- Holds a radio receiver's two aerials upright on top of a quadcopter.
- Each aerial is a 1.2 mm wire in a plastic tube of 3 mm outside and 1.6 mm inside diameter, 98 mm long, glued in. Its bare tip, the part that receives, begins 14 mm beyond the tube's end.
- The tubes should stand in a V, roughly at right angles, so that one aerial still hears when the other points at the pilot.
- It sticks to a flat plate by two foam pads, 22 x 11 x 3 mm, centred 11.3 mm to each side and 1 mm ahead of its middle. Under each pad a screw head, 4.7 mm wide and 1.4 mm high, presses into the foam. Between the pads, a mast's foot 10 mm wide and 3 mm thick reaches in from the front, to just past the holder's middle. The wires arrive from behind, between plate and holder.
- Load: the tubes' own weight, wind and the odd knock. It must not disturb the radio.
- 1,500 a year.

Metal near the aerials' bare tips would upset them, but these begin 107 mm from the holder. It is plastic because that is light and cheap to mould: a small ABS shell, 22 x 31 x 9 mm, open below. It draws straight off its core, with 1 degree of taper outside and 3 inside.

Moulding the angled tube sockets would take two slanted slides. The mould leaves a solid back wall of 4.5 mm instead, and the holes are drilled afterwards. They rise at 41 degrees to each side, which puts the tubes 98 degrees apart. The upper side edges are bevelled at 45 degrees, so the drill starts almost square to the surface.

Each socket is 3.05 mm wide and 5 mm deep, a close fit for glue. A 1.6 mm hole carries on from it to the underside, where the wire enters from the gap that the foam pads leave. With the sockets in the middle of the bevels, the pads' inner edges would cover part of these holes and leave 1.5 mm where the slanting wire needs 1.8 mm. The sockets therefore sit 0.6 mm further in and 0.6 mm higher, which leaves 1.2 mm of plastic between each and the bevel's upper edge. The wire holes come out 3.0 to 5.5 mm from the middle, and the pads begin at 5.8 mm. Even a pad stuck 0.9 mm too far in leaves the wire its 1.8 mm. The roof also has two 2 mm holes.

CAD program (build123d, mm):

```python
"""Aerial holder."""

from math import cos, radians, sin
from build123d import *

ABOVE = (Align.CENTER, Align.CENTER, Align.MIN)
BELOW = (Align.CENTER, Align.CENTER, Align.MAX)
MAST_PLAY = 0.05
HOLDER = (22, 31, 9)
HOLDER_WALL = 1.8
HOLDER_BACK = 4.5
HOLDER_BEVEL = 5
HOLDER_HOLES, HOLDER_HOLE_D = [(-6, 9.5), (-6, -9.5)], 2
TUBE_RISE = 41
TUBE_D_OUT = 3
TUBE_WALL = 0.7
TUBE_IN = 5
TUBE_SHIFT = 0.6  # inward and up from the bevel's middle, so that the wire holes come out between the foam pads


def facing(at, direction, x_dir=None):
    """A place whose z axis points along direction."""
    return Plane(origin=at, x_dir=x_dir, z_dir=direction).location


def drilled(d, depth):
    """A blind hole down from z = 0, with the drill's point."""
    with BuildPart() as hole:
        with BuildSketch(Plane.XZ):
            Polygon((0, 0), (0, -depth - 0.3 * d), (d / 2, -depth), (d / 2, 0), align=None)
        revolve(axis=Axis.Z)
    return hole.part


TUBE_MOUTHS = [((HOLDER[0] / 2 - HOLDER_BACK / 2 - 0.1, side * ((HOLDER[1] - HOLDER_BEVEL) / 2 - TUBE_SHIFT), HOLDER[2] - HOLDER_BEVEL / 2 + TUBE_SHIFT),
                (0, side * cos(radians(TUBE_RISE)), sin(radians(TUBE_RISE)))) for side in (1, -1)]


def holder_shell():
    """The aerial holder as moulded, before the holes for its tubes are drilled."""
    length, width, height = HOLDER
    with BuildPart() as shell:
        with BuildSketch():
            RectangleRounded(length, width, 1.5)
        extrude(amount=height, taper=1)
        with BuildSketch(Plane.YZ):
            with Locations((0, height / 2)):
                Trapezoid(width + 2 * (height - HOLDER_BEVEL), height, 45)
        extrude(amount=length, both=True, mode=Mode.INTERSECT)
        with BuildSketch():
            with Locations(((HOLDER_WALL - HOLDER_BACK) / 2, 0)):
                RectangleRounded(length - HOLDER_WALL - HOLDER_BACK, width - HOLDER_BEVEL - 2, 1.5)
        extrude(amount=height - HOLDER_WALL - 0.5, taper=3, mode=Mode.SUBTRACT)
        with Locations(*HOLDER_HOLES):
            Hole(HOLDER_HOLE_D / 2)
    return shell.part


with BuildPart() as holder:
    add(holder_shell())
    with Locations(*[facing(*mouth) for mouth in TUBE_MOUTHS]):
        Cylinder(TUBE_D_OUT / 2 + MAST_PLAY / 2, TUBE_IN, align=ABOVE, mode=Mode.SUBTRACT)
        add(drilled(TUBE_D_OUT + MAST_PLAY, TUBE_IN), mode=Mode.SUBTRACT)
        Cylinder(TUBE_D_OUT / 2 - TUBE_WALL, 3 * TUBE_IN, align=BELOW, mode=Mode.SUBTRACT)

result = holder.part
```
